Patients stand on this plate while a machine steps their legs. Origin is on top of the steel bar that carries it, in the shin tube's plane and on the foot's centre line; x is forward. The bar runs across the foot from x -22 to 38 and has M5 threads at x -12 and 28, 47 mm to each side. The plate must take a shoe up to 115 mm wide and hold two 50 mm webbing straps: one behind the heel, centred 45 mm up, and one over the instep at x 123. The whole 900 N can stand on the ball of the foot, at x 140. In the swing the toe comes near the floor, so end before x 230. Nothing may stick up under the sole. 600 a year.

The ball of the foot is 102 mm ahead of the bar, so the plate is a cantilever with 92 N m at the bar's edge. A flat 3 mm sheet, 126 mm wide, would see nearly 490 MPa there. With both sides bent up it becomes a channel. Even where the sides are lowest, 25 mm high, the stress falls to about 90 MPa, and S235 will do.

The sides are 120 mm apart inside, and also guide the shoe and hold the straps. At the heel they rise to 78 mm and at the instep to 46 mm. Each has a 51 x 5 mm slot there, with a 7 mm bar left outside it for the webbing to go round.

The sole runs from x -105 to 205 and is rounded at the heel. Four countersunk holes let the M5 heads lie flush under the shoe. It is laser-cut and bent twice.

The part in FreeCAD (millimetres):

```python
"""Foot plate."""

import math
import FreeCAD as App
import Part
from FreeCAD import Vector

SIDES = (-1, 1)
CLEARANCE = {3: 3.4, 4: 4.5, 5: 5.5, 6: 6.6, 8: 9, 10: 11}  # ISO 273, medium
COUNTERSINK = 11.2  # ISO 10642 M5
FOOT_BAR_X = 8
FOOT_SCREWS = [(x, y) for x in (-20, 20) for y in (-47, 47)]
FOOT_W, FOOT_T, HEEL_X, TOE_X = 126, 3, -105, 205
FOOT_SIDE = [(-48, 6), (-48, 78), (-22, 78), (38, 25), (72, 25), (90, 46), (156, 46), (156, 6)]
STRAP_W = 50
STRAP_BAR = 7
STRAP_SLOT = 5
HEEL_STRAP_Z, INSTEP_X = 45, 123


def rounded(points, radii):
    """The face of a polygon with a radius at each corner, 0 for a sharp one."""
    corners = []
    for i, (point, radius) in enumerate(zip(points, radii)):
        if radius == 0:
            corners.append([point])
            continue
        back = (points[i - 1] - point).normalize()
        ahead = (points[(i + 1) % len(points)] - point).normalize()
        half = back.getAngle(ahead) / 2
        inward = (back + ahead).normalize()
        reach = radius / math.tan(half)
        corners.append([point + back * reach, point + inward * (radius / math.sin(half) - radius), point + ahead * reach])
    edges = []
    for i, corner in enumerate(corners):
        start, end = corners[i - 1][-1], corner[0]
        if (end - start).Length > 1e-4:
            edges.append(Part.LineSegment(start, end).toShape())
        if len(corner) == 3:
            edges.append(Part.Arc(*corner).toShape())
    return Part.Face(Part.Wire(edges))


def strap_slot(x, z, length, height):
    """A cutter through a side that stands about y = 0."""
    points = [Vector(x + i * length / 2, -FOOT_T, z + k * height / 2) for i, k in ((-1, -1), (1, -1), (1, 1), (-1, 1))]
    return rounded(points, [1] * 4).extrude(Vector(0, 2 * FOOT_T, 0))


SOLE_W = FOOT_W - 4 * FOOT_T

rear, front = FOOT_SIDE[0][0], FOOT_SIDE[-1][0]

# The section of the bent sole
outer, inner = FOOT_W / 2, FOOT_W / 2 - FOOT_T
section = [
    (-outer, 2 * FOOT_T, 0),
    (-outer, 0, 2 * FOOT_T),
    (outer, 0, 2 * FOOT_T),
    (outer, 2 * FOOT_T, 0),
    (inner, 2 * FOOT_T, 0),
    (inner, FOOT_T, FOOT_T),
    (-inner, FOOT_T, FOOT_T),
    (-inner, 2 * FOOT_T, 0),
]
strip = rounded([Vector(rear, y, z) for y, z, _ in section], [r for _, _, r in section]).extrude(Vector(front - rear, 0, 0))

outline = [
    Vector(HEEL_X, -SOLE_W / 2, 0),
    Vector(TOE_X, -SOLE_W / 2, 0),
    Vector(TOE_X, SOLE_W / 2, 0),
    Vector(HEEL_X, SOLE_W / 2, 0),
]
sole = rounded(outline, [54, 16, 16, 54]).extrude(Vector(0, 0, FOOT_T))

side = rounded([Vector(x, -FOOT_T / 2, z) for x, z in FOOT_SIDE], [0, 6, 6, 30, 30, 6, 6, 0]).extrude(Vector(0, FOOT_T, 0))
side = side.cut(strap_slot(rear + STRAP_BAR + STRAP_SLOT / 2, HEEL_STRAP_Z, STRAP_SLOT, STRAP_W + 1))
side = side.cut(strap_slot(INSTEP_X, FOOT_SIDE[-2][1] - STRAP_BAR - STRAP_SLOT / 2, STRAP_W + 1, STRAP_SLOT))
sides = [side.translated(Vector(0, s * (FOOT_W - FOOT_T) / 2, 0)) for s in SIDES]

plate = sole.multiFuse([strip, *sides]).removeSplitter()

down = Vector(0, 0, -1)
for x, y in FOOT_SCREWS:
    top = Vector(FOOT_BAR_X + x, y, FOOT_T)
    plate = plate.cut(Part.makeCylinder(CLEARANCE[5] / 2, FOOT_T, top, down))
    plate = plate.cut(Part.makeCone(COUNTERSINK / 2, 0, COUNTERSINK / 2, top, down))

result = plate
Part.show(result)
```
